Body of an indoor network jack, 2,000,000 a year, flame class V-0. Datum: middle of the face's lower edge; x across, y rearward, z up.

- Panel: port 14.8 x 19.4 in 1.5 sheet, lower edge at z 0, entered from behind. A finger frees it with 20 N at most.
- Plug: RJ45 to IEC 60603-7, body from z 4.05, catch at y 2.4, cord pull 50 N.
- Board: 17.6 wide, top at z 14, y 11.6 to 28; a tongue 11.2 wide reaches to y 6.
- Spring carrier: 11.2 wide, underside at z 12, reaching to y 1.2; springs within 9.2.
- Wire block: two clips 1.7 wide at x ±5.2 hook down into the floor, catching at y 5.
- Rear cover: its feet lie at z 16.3, with pockets 2.4 wide and 0.7 deep at x ±6.8, y 22.9 to 25.4.

Wires are punched with the jack lying on its roof.

The body needs a living latch and many undercuts, so it is moulded in PC-ABS V0, with a front slide for the cavity and latch gap and a rear slide for the inside.

The latch is 12.5 wide, 1.07 thick and 8.0 from root to hook. It bends 1.0 to pass the port: 3 × 2300 × 1.28/8.0³ = 17 N with a rigid root. Two bumpers stop it at 9 degrees. A fixed ramp 1.3 high holds the port's lower edge, and 1.7 between hook and flange takes the sheet.

The plug's latch catches on two faces of about 1.12 x 1.0, so 50 N gives 22 MPa. They face rearward, so they are cored from behind.

Rails 1.7 wide and two struts bear on the board and lead the punch's blow into the roof and the latch's post. Ledges carry the spring carrier, windows in the floor take the clips, and barbs 0.6 high hold the cover.

The model, in CadQuery:

```python
"""Housing."""

from math import radians, tan
import cadquery as cq

WALL, EDGE_R, PLAY, DRAFT = 1.1, 0.3, 0.1, 0.6
LEAN = tan(radians(DRAFT))
FACE_W, FACE_H, PORT_H, NOSE_DRAFT = 14.5, 16, 19.4, 0.5
BODY_W, NOSE_L, HOOK_Y, FLANGE_Y = 18, 11.6, 8.1, 9.8
LUG_H, LUG_L = 0.9, 0.7
ROOF_Z, ROOF_END = 16.3, 28
LATCH_W, LATCH_TIP, LATCH_ROOT, POST_T = 12.5, 5.6, 16.1, 1.9
LATCH_Z, LATCH_T, LATCH_R, TIP_T = 19.4, 1.05, 0.6, 0.2
HOOK_Z, HOOK_LAND = 20.4, 0.6
LATCH_STOP, BUMPER_W, BUMPER_X, BUMPER_Y = 9, 0.9, 2, 9  # the latch meets its two bumpers before it yields
RAMP_W, RAMP_L, RAMP_H = 10, 3, 1.3
FIELD_W, FIELD_H, FIELD_Z, FIELD_DEEP = 9, 2.7, 13.4, 0.2
PLUG_W, PLUG_H, PLUG_Z = 11.9, 6.8, 4.05
SLOT_W, SLOT_Z = 6.3, 2.2
NOTCH_W, NOTCH_Z, NOTCH_RISE_L = 4.06, 0.8, 1.2
CATCH_Y, PLUG_ROOM = 2.4, 6.4
STOP_Y = CATCH_Y + PLUG_ROOM
FRONT_T, STOP_Z, SPRING_ROOM_W, RAIL_W = 1.2, 7.6, 9.5, 1.7
STRUT_W, STRUT_X = 1.2, 4.75
CORNER_W, CORNER_X, CORNER_TOP = 2, 5.2, 3.1
BARB_W, BARB_L, BARB_H, BARB_LAND, BARB_Y = 2.2, 2.4, 0.6, 0.6, 22.9
FOOT_W = 4.4
FOOT_Y = 21.3
FEET_X = (-(BODY_W - FOOT_W) / 2, (BODY_W - FOOT_W) / 2)
BOARD_T = 1
BOARD_Z = 13
BOARD_TOP = BOARD_Z + BOARD_T
TONGUE_Y = 6
CLIP_W = 1.7
CLIP_Y = 5
CLIP_L = 2.1
CARRIER_Z = 12


def across(y):
    """The workplane (x, z) at a depth behind the face; it extrudes toward the front."""
    return cq.Workplane("XZ", origin=(0, y, 0))


def both(u):
    return (-u, u)


def rects(plane, width, low, high, at=(0,)):
    """Rectangles of one width from low to high, centred on each place."""
    return plane.pushPoints([(u, (low + high) / 2) for u in at]).rect(width, high - low)


def slab(width, *points, x=0):
    """A side view (y, z), extruded to a width that is centred on x."""
    return cq.Workplane("YZ", origin=(x - width / 2, 0, 0)).polyline(points).close().extrude(width)


def mirrored(right):
    """The corners of a symmetric outline, from those of its right half."""
    return right + [(-x, *rest) for x, *rest in reversed(right)]


def plug_room():
    """The plug's cavity, with the two latch slots as far as the catch."""
    flare = STOP_Y * LEAN
    room = rects(across(0), PLUG_W + 2 * flare, PLUG_Z - flare, PLUG_Z + PLUG_H + flare).extrude(-STOP_Y, taper=DRAFT)
    slot = rects(across(CATCH_Y), SLOT_W, SLOT_Z, PLUG_Z).extrude(CATCH_Y)
    # the notch's floor rises to a full wall, so that it fills
    notch = slab(NOTCH_W, (0, NOTCH_Z), (NOTCH_RISE_L, WALL), (CATCH_Y, WALL), (CATCH_Y, SLOT_Z), (0, SLOT_Z))
    return room.union(slot).union(notch)


def clip_windows():
    # Windows in the nose's floor for the block's two clips
    return rects(cq.Workplane("XY"), CLIP_W + PLAY, CLIP_Y - CLIP_L - PLAY, CLIP_Y + PLAY / 2,
                 both(CORNER_X)).extrude(WALL + PLAY)


face, nose, side = FACE_W / 2, FACE_W / 2 + FLANGE_Y * tan(radians(NOSE_DRAFT)), BODY_W / 2
ceiling, room_w, plug_top = ROOF_Z - WALL - (ROOF_END - NOSE_L) * LEAN, 2 * (nose - WALL), PLUG_Z + PLUG_H

# Nose, flange and roof: the side view, trimmed to the plan
plan = (
    cq.Workplane("XY")
    .polyline(mirrored([(face, 0), (nose, FLANGE_Y), (side, FLANGE_Y), (side, ROOF_END)]))
    .close()
    .extrude(ROOF_Z)
)
housing = slab(BODY_W, (0, 0), (NOSE_L - BOARD_TOP * LEAN, 0), (NOSE_L, BOARD_TOP), (ROOF_END, BOARD_TOP),
               (ROOF_END, ROOF_Z), (LATCH_ROOT, ROOF_Z), (0, FACE_H)).intersect(plan)
housing = housing.edges().filter(lambda e: e.Center().y < FLANGE_Y - WALL).fillet(EDGE_R)
housing = (
    housing.edges()
    .filter(lambda e: e.Center().z > FACE_H and abs(e.Center().x) > side - PLAY)
    .fillet(EDGE_R)
)

# The flange is set back between its four stop lugs
housing = housing.cut(
    rects(across(FLANGE_Y + LUG_L), side - nose, LUG_H, FACE_H - LUG_H, both((side + nose) / 2)).extrude(LUG_L)
)

# Latch: the hook's slope runs down to its tip, where the port's edge meets it, and the arm presses on that edge
base, under, post = ROOF_Z - PLAY, LATCH_Z - LATCH_T, LATCH_ROOT + POST_T
tip = under + (LATCH_ROOT - LATCH_TIP) * LEAN
latch = slab(
    LATCH_W,
    (LATCH_ROOT - WALL, ceiling), (post + WALL, ceiling), (post + WALL, base),
    (post + PLAY, base), (post, LATCH_Z), (HOOK_Y, PORT_H + PLAY), (HOOK_Y, HOOK_Z),
    (HOOK_Y - HOOK_LAND, HOOK_Z), (LATCH_TIP, tip + TIP_T), (LATCH_TIP, tip), (LATCH_ROOT, under),
    (LATCH_ROOT, base), (LATCH_ROOT - WALL, base),
)
latch = latch.edges(cq.selectors.NearestToPointSelector((0, LATCH_ROOT, under))).fillet(LATCH_R)
corners = [
    latch.edges(cq.selectors.NearestToPointSelector((0, y, z))).val()
    for y, z in ((LATCH_ROOT, base), (post + PLAY, base), (post, LATCH_Z), (HOOK_Y - HOOK_LAND, HOOK_Z))
]
housing = housing.union(latch.newObject(corners).fillet(EDGE_R))

# Two bumpers under the latch stop a thumb, and carry the hook while the front wires are punched
bumper = under - (LATCH_ROOT - BUMPER_Y) * (tan(radians(LATCH_STOP)) - LEAN)
bumper_l = LATCH_ROOT + LATCH_R - BUMPER_Y
flare = bumper_l * LEAN
housing = housing.union(
    rects(across(BUMPER_Y + bumper_l), BUMPER_W + 2 * flare, FACE_H - EDGE_R - flare, bumper + flare, both(BUMPER_X))
    .extrude(bumper_l, taper=DRAFT)
)

# Fixed ramp under the nose, and the barbs for the rear cover
housing = housing.union(
    slab(RAMP_W, (HOOK_Y, 0), (HOOK_Y - RAMP_L, 0), (HOOK_Y - HOOK_LAND, -RAMP_H), (HOOK_Y, -RAMP_H))
)
for x in FEET_X:
    housing = housing.union(
        slab(BARB_W, (BARB_Y, ROOF_Z), (BARB_Y + BARB_L, ROOF_Z), (BARB_Y + BARB_LAND, ROOF_Z + BARB_H),
             (BARB_Y, ROOF_Z + BARB_H), x=x)
    )

# Room for the solder joints between the board's two rails
housing = housing.cut(
    slab(2 * (side - RAIL_W), (NOSE_L, BOARD_TOP), (ROOF_END, BOARD_TOP), (ROOF_END, ROOF_Z - WALL), (NOSE_L, ceiling))
)

# Cored from the rear: a socket, the channel for the plug's latch and nose, two corners for the clips
channel_l = NOSE_L - CATCH_Y
housing = (
    housing
    .cut(rects(across(NOSE_L), room_w, WALL, ceiling).extrude(NOSE_L - STOP_Y - WALL))
    .cut(rects(across(NOSE_L), SLOT_W + 2 * channel_l * LEAN, WALL, plug_top).extrude(channel_l, taper=DRAFT))
    .cut(rects(across(NOSE_L), CORNER_W, WALL, CORNER_TOP, both(CORNER_X)).extrude(channel_l, taper=DRAFT))
    .cut(clip_windows())
)

# Room for the springs, and over it two ledges for their carrier
housing = (
    housing
    .cut(rects(across(NOSE_L), SPRING_ROOM_W, STOP_Z, ceiling).extrude(NOSE_L - FRONT_T, taper=DRAFT))
    .cut(rects(across(NOSE_L), room_w, CARRIER_Z - PLAY, ceiling).extrude(NOSE_L - FRONT_T, taper=DRAFT))
)

# Two struts hold the board's tongue down, and lead the punch's blow into the latch's post
housing = housing.union(
    rects(across(FRONT_T), STRUT_W, BOARD_TOP - (TONGUE_Y - FRONT_T) * LEAN, ROOF_Z - WALL / 2, both(STRUT_X))
    .extrude(FRONT_T - FOOT_Y, taper=DRAFT)
)
housing = housing.cut(plug_room())

# Sunk name field
housing = housing.cut(
    rects(across(FIELD_DEEP), FIELD_W, FIELD_Z - FIELD_H / 2, FIELD_Z + FIELD_H / 2).extrude(FIELD_DEEP)
)

result = housing
```
